A tug on the cord must go from the cable's jacket to the plug's shell without straining the crimps. This piece makes that link. x runs back from the plug's front edge, z toward earth, in mm.

- Shell's rear room: 23.3 x 17.8, from a pin carrier at x = 23.4 to the open end at 32.5. The carrier fills a latch box at -z, 9 wide, beyond z = -6.6. Its barriers, 1.1 thick, part the crimps as far as x = 32.5: one at z = 0, 20 wide, and one at y = 0, from there to the latch box.
- Shell windows at x = 24.5 to 29: one 8 wide, mid +z side; two 4 wide at y = ±8, -z side. Two round holes in the +z side at x = 28, y = ±7.7, must stay open for the grip.
- Crimps end at x = 29.5, at (±6.5, -4) and (0, 4). The cores run to a PVC jacket, 8 across, from x = 46.
- Pull: 200 N. All bare copper covered.
- A soft grip goes over it, 22.5 x 19.5 at x = 42.5 and 16.6 x 16.4 at 58; it must lock on.
- 100,000 a year.

The link has to fill an irregular space round wires that are already crimped, so it is shot in place. PVC is chosen because the jacket is PVC too, and the two fuse.

The jacket is held over 10 mm, from x = 46 to 56: 200 / (π x 8 x 10) = 0.8 MPa on the bond. At the other end the plastic fills the shell's room and its three windows, 72 mm² in all, at 2.8 MPa in shear. The same shot locks the carrier and the pins' collars in their seats.

Outside the shell the body narrows to 16 x 12 mm at x = 42 to 46, swells to 17 x 15 mm at x = 50 and ends at 11.5 x 11 mm. The grip locks behind that swelling.

Tapered round pockets, three in the body and two through the shell's holes, let the grip key in. They also thin the thick sections, which would otherwise sink as they cool.

The model, in FreeCAD:

```python
"""C20 inner mould."""

from math import cos, dist, radians, sin, sqrt, tan

import FreeCAD as App
import Part
from FreeCAD import Vector

DRAFT = 0.6
WALL = 1.5
RIB = 1.2
PLAY = 0.2
POLE_PITCH, ROW_Z = 13, 4
POLES = [(-POLE_PITCH / 2, -ROW_Z), (POLE_PITCH / 2, -ROW_Z), (0, ROW_Z)]
ROOM_H = 16.6
SHROUD_H = 25
SHROUD_L = 22
RIM_W, RIM_H, RIM_R = 26.5, 21, 3
RIM_ANCHOR_X, RIM_ANCHORS = (24.5, 29), [(0, 8, 1), (-8, 4, -1), (8, 4, -1)]  # windows that the inner mould fills: y, width and side
TAB_W, TAB_X = 10.5, 32.5
TONGUE_W = 5
SLIT = 1
CHANNEL_W, FACE_Z = TONGUE_W + 2 * SLIT, -SHROUD_H / 2
SEAT_X, FLOOR_X, ROOF_Z, STOP_Z, BARRIER_W, BARRIER_T = 21.3, 23.4, -8.2, -7.6, 20, 1.1
PIN_END = 29.5
BARREL_D, BARREL_BORE, CRIMP_L = 3.4, 1.9, 4.6  # before crimping
CABLE_D = 8
CORE_D = 2.9
LAY_R = 1.72
COPPER_D = 1.4  # the strands, 1.6 across when loose, as the crimps compact them
JACKET_X, FAN_SLOPE, BOW_L, BOW_W = 46, 0.4, 15, 4.2
IN_JACKET = [(LAY_R * cos(radians(a)), LAY_R * sin(radians(a))) for a in (210, 330, 90)]
GRIP_L = 76
INNER_NECK = [(42, 16, 12, 5), (46, 16, 12, 5)]
INNER_END = (56, 11.5, 11, 5)
C20_INNER = [(TAB_X, 24, 15, 4), (35, 24, 15, 4), *INNER_NECK, (50, 17, 15, 4.5), INNER_END]
KEY_D, KEY_X, RIM_KEY_X, RIM_KEY_Y = 3.6, 35.5, 28, 7.7
C20_KEYS = [(KEY_X, -7.7, 0, 1), (KEY_X, 6, 0, 1), (KEY_X, 0, -1, -1)]
RIM_KEYS = [(RIM_KEY_X, y, 1.8, 1) for y in (-RIM_KEY_Y, RIM_KEY_Y)]


def outline(x, corners, at=(0, 0)):
    """A closed wire across the x axis, through corners given as y, z and radius."""
    points = [Vector(x, at[0] + y, at[1] + z) for y, z, _ in corners]
    count = len(points)
    bends = []
    for i, (_, _, radius) in enumerate(corners):
        p = points[i]
        u = (points[i - 1] - p).normalize()
        v = (points[i + 1 - count] - p).normalize()
        half = u.getAngle(v) / 2
        setback = radius / tan(half)
        middle = p + (u + v).normalize() * (radius / sin(half) - radius)
        bends.append((p + u * setback, middle, p + v * setback))
    edges = []
    for i, (first, middle, last) in enumerate(bends):
        if corners[i][2]:
            edges.append(Part.Arc(first, middle, last).toShape())
        edges.append(Part.LineSegment(last, bends[i + 1 - count][0]).toShape())
    return Part.Wire(edges)


def rectangle(x, width, height, radius=0, at=(0, 0)):
    y, z = width / 2, height / 2
    return outline(x, [(-y, -z, radius), (y, -z, radius), (y, z, radius), (-y, z, radius)], at)


def drafted(xs, width, height, radius=0, grow=0, at=(0, 0)):
    """A rectangle drawn along x; it grows (1) or shrinks (-1) by the draft on its way."""
    length = xs[1] - xs[0]
    g = grow * length * tan(radians(DRAFT))
    start = rectangle(xs[0], width, height, radius, at)
    end = rectangle(xs[1], width + 2 * g, height + 2 * g, radius + g if radius else 0, at)
    return Part.makeLoft([start, end], True, True)


def block(xs, ys, zs, grow=0):
    """The same between pairs of coordinates."""
    return drafted(xs, abs(ys[1] - ys[0]), abs(zs[1] - zs[0]), 0, grow, (sum(ys) / 2, sum(zs) / 2))


def across(width):
    return -width / 2, width / 2


def window(xs, y, width, side):
    """A tapered core along z, out through the upper (1) or lower (-1) wall of the rim."""
    depth = 2 * WALL
    g = depth * tan(radians(DRAFT))
    z = side * (ROOM_H / 2 - PLAY)
    sections = []
    for level, grown in ((z, 0), (z + side * depth, g)):
        x1, x2 = xs[0] - grown, xs[1] + grown
        y1, y2 = y - width / 2 - grown, y + width / 2 + grown
        sections.append(Part.makePolygon([
            Vector(x1, y1, level),
            Vector(x2, y1, level),
            Vector(x2, y2, level),
            Vector(x1, y2, level),
            Vector(x1, y1, level),
        ]))
    return Part.makeLoft(sections, True, True)


def key_pins(keys):
    """Tapered pins along z, from the floors of the pockets outward."""
    return [
        Part.makeCone(KEY_D / 2, KEY_D / 2 + 0.25, SHROUD_H / 2 - side * z, Vector(x, y, z), Vector(0, 0, side))
        for x, y, z, side in keys
    ]


def lofted(rows):
    """A body through rows; its narrow sides lean in from the parting at z = 0."""
    sections = []
    for x, width, height, radius in rows:
        top = width / 2 - height / 2 * tan(radians(1))
        corners = [
            (width / 2, 0, 0),
            (top, height / 2, radius),
            (-top, height / 2, radius),
            (-width / 2, 0, 0),
            (-top, -height / 2, radius),
            (top, -height / 2, radius),
        ]
        sections.append(outline(x, corners))
    return Part.makeLoft(sections, True, True)


def shroud_rim():
    return drafted((SHROUD_L, TAB_X), RIM_W, RIM_H, RIM_R, -1)


def shroud_tab():
    """The frame round the latch, let into the grip."""
    return block((SEAT_X, TAB_X), across(TAB_W), (FACE_Z - 1, ROOF_Z), -1)


def rim_room():
    room = drafted((SEAT_X, TAB_X), RIM_W - 2 * WALL - PLAY, RIM_H - 2 * WALL - PLAY, RIM_R - WALL, 1)
    return room.cut(shroud_tab())


def rim_windows():
    return [window(RIM_ANCHOR_X, *anchor) for anchor in RIM_ANCHORS]


def carrier_walls():
    return [
        # barriers between the crimps
        block((FLOOR_X, TAB_X), across(BARRIER_W), across(BARRIER_T), -1),
        block((FLOOR_X, TAB_X), across(BARRIER_T), (STOP_Z + RIB / 2, 0), -1),
        # the latch box, whole: no melt may get into the room under the latch's tongue
        block((FLOOR_X, TAB_X), across(CHANNEL_W + 2), (ROOF_Z - 1, STOP_Z + 1), -1),
    ]


def crimped_barrel(pole):
    """The barrel of a pin, crimped on its strands."""
    floor, outer = PIN_END - CRIMP_L, BARREL_D / 2
    swaged = sqrt(BARREL_D**2 - BARREL_BORE**2 + COPPER_D**2) / 2
    profile = [
        (FLOOR_X, 0),
        (FLOOR_X, outer),
        (floor - PLAY, outer),
        (floor + PLAY, swaged),
        (PIN_END, swaged),
        (PIN_END, 0),
        (FLOOR_X, 0),
    ]
    y, z = pole
    face = Part.Face(Part.makePolygon([Vector(x, y + r, z) for x, r in profile]))
    return face.revolve(Vector(0, y, z), Vector(1, 0, 0), 360)


def lead(start, crimp, lay):
    """The way of a core from its crimp into the jacket. Earth has a bow, so that it is strained last."""
    earth = lay == IN_JACKET[2]
    run = BOW_L if earth else dist(crimp, lay) / FAN_SLOPE
    a, b, c = Vector(start, *crimp), Vector(JACKET_X - run, *crimp), Vector(JACKET_X, *lay)
    fan = Part.BSplineCurve()
    if earth:
        bow = Vector(JACKET_X - run / 2, b.y - BOW_W, (b.z + c.z) / 2)
        p, q = b + Vector(run / 6, 0, 0), c - Vector(run / 6, 0, 0)
        middle = bow * 2 - (p + q) * 0.5  # the curve passes through the bow halfway
        fan.buildFromPolesMultsKnots([b, p, middle, q, c], [4, 1, 4], [0, 0.5, 1], False, 3)
    else:
        p, q = b + Vector(run / 3, 0, 0), c - Vector(run / 3, 0, 0)
        fan.buildFromPolesMultsKnots([b, p, q, c], [4, 4], [0, 1], False, 3)
    return Part.Wire([Part.LineSegment(a, b).toShape(), fan.toShape()])


def jacket_end():
    return Part.makeCylinder(CABLE_D / 2, GRIP_L + 8 - JACKET_X, Vector(JACKET_X, 0, 0), Vector(1, 0, 0))


def core_ends(start, crimps):
    cores = []
    for crimp, lay in zip(crimps, IN_JACKET):
        circle = Part.Wire([Part.makeCircle(CORE_D / 2, Vector(start, *crimp), Vector(1, 0, 0))])
        cores.append(lead(start, crimp, lay).makePipeShell([circle], True, False))
    return cores


def c20_inner_outside():
    """The body behind the shroud, and the filling of the shroud's rim and its windows, less the pockets for the grip."""
    in_rim = rim_room().common(block((FLOOR_X, TAB_X), across(RIM_W), across(RIM_H)))
    body = lofted(C20_INNER).fuse(in_rim)
    for peg in rim_windows():
        body = body.fuse(peg.common(shroud_rim()))
    for key in key_pins(C20_KEYS + RIM_KEYS):
        body = body.cut(key)
    return body


def c20_inner_inserts():
    barrels = [crimped_barrel(pole) for pole in POLES]
    return [*carrier_walls(), *barrels, jacket_end(), *core_ends(PIN_END, POLES)]


moulding = c20_inner_outside()
for piece in c20_inner_inserts():
    moulding = moulding.cut(piece)

result = moulding.removeSplitter()
Part.show(result)
```
